We need the middle gear of a toy robot's wheel drive. It is driven at a quarter of its driver's speed and slows the next gear by four again. Heights run along its axis from the robot's middle plane.

- It turns on a fixed 2 mm steel pin.
- Driver, 12.5 mm to one side: acetal, 10 teeth, module 0.5, 20°, shifted out by 0.4 module, from 18.4 to 23.4. A 15.6 mm wheel on the same axis fills 15.6 to 18.4.
- Driven gear, 12.5 mm to the other side: acetal, 40 teeth, shifted in by 0.4 module, 20.6 mm across, from 24.8 to 28.2. Below it runs its 3.6 mm stub.
- The case is open from 15.0 to 28.7.

It runs at about 530 rpm and carries up to 29 mN m when the motor is held back, greased once for life in a closed case. Yearly need: 100,000.

Both mates are acetal, so I mould this gear in PA6: unlike plastics wear less on each other. The centre distances fix 40 teeth for its wheel and 10 for its pinion.

The wheel stands from 19.6 to 22.8, inside the driver's tooth width and clear of the large gears on both sides. Its 20.6 mm tip circle passes the stub by 0.4 mm. The pinion runs on to 28.4. It is shifted out by 0.4 module, which nearly removes the undercut of a 10-tooth gear and leaves 1 mm of wall over the bore.

29 mN m at a radius of 2.5 mm is 11.6 N. Over the driven gear's 3.4 mm face, with a form factor of 0.3, the tooth sees about 23 MPa.

A 7 mm hub reaches down to 15.6, past the neighbour's wheel, so the gear is guided over 12.8 mm of pin. The bore is 2.12 mm in its middle and flares to both ends, because two core pins meet there.

The part in CadQuery (millimetres):

```python
"""Second gear."""

import math
import cadquery as cq

DRAFT = 1.0
PIN_DRAFT = 0.6
PIN_BORE = 2.12
MODULE = 0.5
SHIFT = 0.4
BACKLASH = 0.1
STAGES = [(10, 40), (10, 40), (10, 30)]  # pinion and wheel, from the road wheel back to the motor
GEARS_FROM = 15.3
GEARS_TO = 28.7
END_PLAY = 0.3
SECOND_FACES = (19.6, 22.8, 28.4)


def tan(degrees):
    return math.tan(math.radians(degrees))


def turned(profile):
    """The profile's corners (radius, height) revolved about the z axis."""
    return cq.Workplane("XZ").polyline(profile).close().revolve(360, (0, 0, 0), (0, 1, 0))


def rod(d, start, end, draft=0.0):
    """A round bar of diameter d at the height start, which widens by its draft toward the height end."""
    return turned([(0, start), (d / 2, start), (d / 2 + abs(end - start) * tan(draft), end), (0, end)])


def pin_bore(start, end):
    """A running bore for a steel pin: narrowest in its middle, where the two core pins meet."""
    r, flare = PIN_BORE / 2, (end - start) / 2 * tan(PIN_DRAFT)
    return turned([(0, start), (r + flare, start), (r, (start + end) / 2), (r + flare, end), (0, end)])


def teeth(count, pinion):
    """An involute outline of 20 degrees. A pinion is shifted out and has a tooth on x; its wheel is shifted in and has a gap there."""
    shift, angle = SHIFT if pinion else -SHIFT, math.radians(20)
    pitch = MODULE * count / 2
    base, root, tip = pitch * math.cos(angle), pitch + MODULE * (shift - 1.25), pitch + MODULE * (shift + (0.85 if pinion else 1))
    middle = base + 0.4 * (tip - base)

    def involute(a):
        return math.tan(a) - a

    def half(r):
        thickness = MODULE * (math.pi / 2 + 2 * shift * math.tan(angle)) - BACKLASH / 2
        return thickness / (2 * pitch) + involute(angle) - involute(math.acos(min(base / r, 1)))

    def at(r, way, k):
        a = (k + 0.5 * (not pinion)) * 2 * math.pi / count + way * half(r)
        return r * math.cos(a), r * math.sin(a)

    outline = cq.Workplane("XY").moveTo(*at(root, -1, 0))
    for k in range(count):
        outline = (
            outline.lineTo(*at(base, -1, k))
            .threePointArc(at(middle, -1, k), at(tip, -1, k))
            .lineTo(*at(tip, 1, k))
            .threePointArc(at(middle, 1, k), at(base, 1, k))
            .lineTo(*at(root, 1, k))
            .lineTo(*at(root, -1, k + 1))
        )
    return outline.close()


wheel = STAGES[1][1]
pinion = STAGES[0][0]
faces = SECOND_FACES

result = (
    teeth(wheel, False)
    .extrude(faces[1] - faces[0])
    .translate((0, 0, faces[0]))
    .union(teeth(pinion, True).extrude(faces[2] - faces[1]).translate((0, 0, faces[1])))
    .union(rod(7, GEARS_FROM + END_PLAY, faces[0], DRAFT))
    .cut(pin_bore(GEARS_FROM, GEARS_TO))
)
```
